- Closes the front of a sewer crawler's hull, carries its rotating camera, and meets ledges and debris first.
- Datum: the hull's front face, forward positive; heights from the hull's middle.
- Hull: 60 wide, 52 high, corners 5 mm. Tapped M3 holes at ±21.5 across and ±21.5 high. Two 2.5 mm dowels, 3 mm proud, at ±8 across and -21 high. An O-ring lies in the hull's face at 17.7 to 19.3 mm radius; the leads leave inside it, 8 mm up.
- Camera: axis 11.5 mm up, seat at 15.5. Behind the seat is 8 mm of spigot with an M33 x 1 male thread. Ahead it is 60 mm across, and from 27 on it turns.
- Contact insert for the camera: 18 mm across, its back at 2.5.
- Light pod: hangs over the nose from the hull's face to 12 mm ahead. Its underside is an arch of 54 mm radius, 37.5 up in the middle.
- Knock: 100 N sideways, 105 mm ahead of the hull.
- IP68, to 10 m of water. Weight is welcome, since it gives the tyres grip. 60 a year.

Sixty pieces with a thread, seats and a sloped lip suit milling from solid, and brass adds weight that helps the tyres grip.

The camera screws into an M33 x 1 socket. Round it, in the front face, lies an O-ring groove that reaches 30.6 mm up. The hull ends at 26, so the nose rises to 33.5 mm there. Its shoulders slope, and its upper corners clear the light pod's arch by 2.6 mm. Behind the thread come an 18 mm pocket for the contacts and an 8 mm way for the leads.

Below the camera a lip runs forward to 33 mm. It is hollowed to 30.6 mm radius, which leaves the turning camera 0.6 mm, and its underside slopes up as a skid. Its front corners are cut back.

Four M3 screws are sunk from the front. The knock makes 10.5 N m at the joint, about 100 N on each of the two far screws. One dowel enters a reamed hole and the other a slot, so their spacing needn't be exact.

CAD program (CadQuery, mm):

```python
"""Nose. The origin lies 83 mm behind the hull's front face, at the hull's middle; X runs aft, so forward is -X, and Z is up."""

import cadquery as cq

CLEAR = {1.6: 1.8, 2: 2.4, 2.5: 2.9, 3: 3.4, 4: 4.5, 6: 6.6}
HEAD_BORE = {2: 4.2, 2.5: 5.0, 3: 6.0, 4: 7.5}
GROOVE_W = 1.6
GROOVE_DEPTH = 0.95
LAND = 0.7
REAM_ROOM = 0.6
DOWEL_D, DOWEL_L = 2.5, 6
DOWEL_DEPTH = DOWEL_L / 2 + 0.5  # of a hole or slot that leaves room past its dowel's end
DOWEL_SLOT_W, DOWEL_SLOT_ROOM = 2.52, 0.3  # a slot holds its dowel sideways, and leaves it this room each way along
BODY_END = 83
BODY_TOP = 26
FLANK = 30
EDGE_R = 5
CAMERA_WAY_D = 8
NOSE_FACE, NOSE_TIP, NOSE_TOP = -98.5, -116, 33.5
NOSE_SCREWS = [(s * 21.5, k * 21.5) for s in (-1, 1) for k in (-1, 1)]
NOSE_DOWELS = ((-8, -21), (8, -21))
SOCKET_THREAD, SOCKET_DEPTH, INSERT_D = 33, 11, 18
NOSE_SCREW_SEAT = -94
CAMERA_Z = 11.5
BALL_R = 30


def across(x, z=0):
    """The plane square to X at x, with its own x along Y and its own y along Z."""
    return cq.Workplane("YZ", origin=(x, 0, z))


part = (
    across(-BODY_END)
    .rect(2 * FLANK, 2 * BODY_TOP)
    .extrude(NOSE_TIP + BODY_END)
    .edges("|X")
    .fillet(EDGE_R)
)
part = part.union(
    across(-BODY_END)
    .polyline([(-25, BODY_TOP), (25, BODY_TOP), (12, NOSE_TOP), (-12, NOSE_TOP)])
    .close()
    .extrude(NOSE_FACE + BODY_END)
)

# The lip cradles the camera, and is a skid below
part = part.cut(
    cq.Workplane("XZ", origin=(0, FLANK, 0))
    .polyline([(NOSE_FACE, 40), (NOSE_FACE, 0), (NOSE_TIP, -11), (NOSE_TIP, -21), (-106, -BODY_TOP), (-106, -30), (-120, -30), (-120, 40)])
    .close()
    .extrude(2 * FLANK)
)
part = part.cut(across(NOSE_FACE, CAMERA_Z).circle(BALL_R + 0.6).extrude(-20))
for side in (-1, 1):
    part = part.cut(
        cq.Workplane("XY", origin=(0, 0, -BODY_TOP))
        .polyline([(-102, side * FLANK), (NOSE_TIP, side * 18), (NOSE_TIP, side * FLANK)])
        .close()
        .extrude(2 * BODY_TOP)
    )

# The camera's socket, and an O-ring's groove round it
for d, depth in (
    (SOCKET_THREAD, SOCKET_DEPTH - 2),
    (SOCKET_THREAD - 1, SOCKET_DEPTH),
    (INSERT_D, SOCKET_DEPTH + 2),
    (CAMERA_WAY_D, 20),
):
    part = part.cut(across(NOSE_FACE, CAMERA_Z).circle(d / 2).extrude(depth))
groove_r = SOCKET_THREAD / 2 + 0.3 + LAND
part = part.cut(
    across(NOSE_FACE, CAMERA_Z).circle(groove_r + GROOVE_W).circle(groove_r).extrude(GROOVE_DEPTH)
)

# Holes for cap screws; the heads bear at NOSE_SCREW_SEAT
screws = across(NOSE_SCREW_SEAT).pushPoints(NOSE_SCREWS)
part = part.cut(screws.circle(CLEAR[3] / 2).extrude(11))
screws = across(NOSE_SCREW_SEAT).pushPoints(NOSE_SCREWS)
part = part.cut(screws.circle(HEAD_BORE[3] / 2).extrude(-25))

# For a pair of dowels that stand fast in the mating piece: a reamed hole, and a slot that points at it
hole, other = NOSE_DOWELS
part = (
    part
    .cut(across(-BODY_END).moveTo(*hole).circle(DOWEL_D / 2).extrude(-DOWEL_DEPTH))
    # The drill goes a little deeper
    .cut(across(-BODY_END).moveTo(*hole).circle((DOWEL_D - 0.2) / 2).extrude(-(DOWEL_DEPTH + REAM_ROOM)))
    .cut(
        across(-BODY_END)
        .pushPoints([other])
        .slot2D(2 * DOWEL_SLOT_ROOM + DOWEL_SLOT_W, DOWEL_SLOT_W)
        .extrude(-DOWEL_DEPTH)
    )
)

result = part
```
